- This gear takes the motor's torque to a robot's hollow base reducer, with cables passing through its middle.
- Datum: end face of the reducer's input hub, 150 across, with eight M6 threads 15 deep on a 133 circle. Heights count away from the reducer, whose body begins at -10.
- Pinion: module 2.5, 22 teeth, 20°, axis 150 away, teeth from -4 to 22, peak torque 75 N m.
- A ball bearing, 120 × 150 × 16, must be carried from 21 to 37; only its inner ring may be touched.
- A fixed pipe of 110 stands in the middle.
- The housing leaves a radius of 132 round the teeth. Grease enters above, 100 from the axis, and must reach the reducer.
- Speed up to 780 rpm. The mesh needs 0.25 backlash, as the shop cannot grind teeth.
- 1,200 a year.

The centre distance fixes the tooth count: 2 × 150 / 2.5 - 22 = 98. At peak the teeth carry 75 / 0.0275 = 2.7 kN over a face of 24 mm, about 100 MPa at their roots. Wear matters more than strength, so the gear is hobbed in 16MnCr5, case-hardened and barrel-finished. Half the backlash, 0.125, is cut off its teeth.

Hub and bearing must run on one axis. A recess of 150.04, 4 deep, centres the gear on the hub, and a journal of 120.01 carries the bearing. Both are ground after hardening. A raised shoulder, 128 across and 1 high, touches only the inner ring.

Eight M6 screws of class 12.9 drive by friction: 8 × 15 kN × 0.1 × 66.5 mm = 0.8 kN m, against 0.33 at peak. Their heads are sunk below the gear's face, under the bearing.

The bore of 112 clears the pipe by 1 mm all round. The gear nearly fills its room, so four holes of 9 let the grease through.

CAD program (CadQuery, mm):

```python
"""Centre gear. Z = 0 is its lower face, at -4 from the brief's datum; Z points away from the reducer."""

import math
import cadquery as cq

SLIP = 0.04
RACE_FIT = 0.01
SPUR_BACKLASH = 0.05  # in modules, off each of the two gears: 0.25 in their mesh, of which the quench takes 0.18 at most
LEAD = 0.5  # chamfer on turned edges
CLEARANCE = 6.6  # ISO 273, for M6
COUNTERBORE = 11
CLAMPING_HOLE = 9  # here the diameter of the grease holes

MODULE, TEETH, WIDTH = 2.5, 98, 24
TIP_R = 250 / 2
SHOULDER_R, SHOULDER_TOP = 128 / 2, 25
SEAT_R = (120 + RACE_FIT) / 2  # for the 6824 bearing
HEIGHT = 41
PILOT_R, PILOT_DEPTH = (150 + SLIP) / 2, 4  # over the reducer's input
BORE_R = 112 / 2


def polar(r, angle):
    """The point r along a ray at that angle."""
    return r * math.cos(math.radians(angle)), r * math.sin(math.radians(angle))


def half_gap(module, teeth, backlash, r):
    """Half the angle between two 20 degree involute teeth, at a radius."""
    pitch, angle = module * teeth / 2, math.radians(20)
    roll = math.acos(min(pitch * math.cos(angle) / r, 1))
    return math.degrees((math.pi * module / 2 + backlash) / (2 * pitch) - math.tan(angle) + angle + math.tan(roll) - roll)


def tooth_gap(module, teeth, backlash, width):
    """The gap between two teeth, centred on +X."""
    pitch = module * teeth / 2
    root, tip = pitch - 1.25 * module, pitch + 1.15 * module

    def flank(share, side):
        r = root + share * (tip - root)
        return polar(r, side * half_gap(module, teeth, backlash, r))

    return (
        cq.Workplane("XY")
        .moveTo(*flank(0, 1))
        .threePointArc(flank(0.08, 1), flank(0.3, 1))
        .threePointArc(flank(0.6, 1), flank(1, 1))
        .lineTo(tip + module, 0)
        .lineTo(*flank(1, -1))
        .threePointArc(flank(0.6, -1), flank(0.3, -1))
        .threePointArc(flank(0.08, -1), flank(0, -1))
        .close()
        .extrude(width)
    )


# The turned blank, as (radius, z), with a lead-in on each edge that stands out
outside = [
    (TIP_R - LEAD, 0),
    (TIP_R, LEAD),
    (TIP_R, WIDTH - LEAD),
    (TIP_R - LEAD, WIDTH),
    (SHOULDER_R, WIDTH),
    (SHOULDER_R, SHOULDER_TOP - LEAD),
    (SHOULDER_R - LEAD, SHOULDER_TOP),
    (SEAT_R, SHOULDER_TOP),
    (SEAT_R, HEIGHT - LEAD),
    (SEAT_R - LEAD, HEIGHT),
]
inside = [
    (BORE_R + LEAD, HEIGHT),
    (BORE_R, HEIGHT - LEAD),
    (BORE_R, PILOT_DEPTH + LEAD),
    (BORE_R + LEAD, PILOT_DEPTH),
    (PILOT_R, PILOT_DEPTH),
    (PILOT_R, LEAD),
    (PILOT_R + LEAD, 0),
]
wheel = cq.Workplane("XZ").polyline(outside + inside).close().revolve(360, (0, 0, 0), (0, 1, 0))

# The teeth, with one on +X
gap = tooth_gap(MODULE, TEETH, SPUR_BACKLASH * MODULE, WIDTH).val()
gaps = (
    cq.Workplane("XY")
    .polarArray(0, 180 / TEETH, 360, TEETH)
    .eachpoint(lambda loc: gap.moved(loc), True)
)
wheel = wheel.cut(gaps)

# screws
wheel = (
    wheel.copyWorkplane(cq.Workplane("XY", origin=(0, 0, SHOULDER_TOP)))
    .polarArray(133 / 2, 22.5, 360, 8)
    .cboreHole(CLEARANCE, COUNTERBORE, 8, 21)
)

# grease holes
wheel = (
    wheel.copyWorkplane(cq.Workplane("XY", origin=(0, 0, WIDTH)))
    .polarArray(190 / 2, 45, 360, 4)
    .hole(CLAMPING_HOLE, WIDTH)
)

result = wheel
```
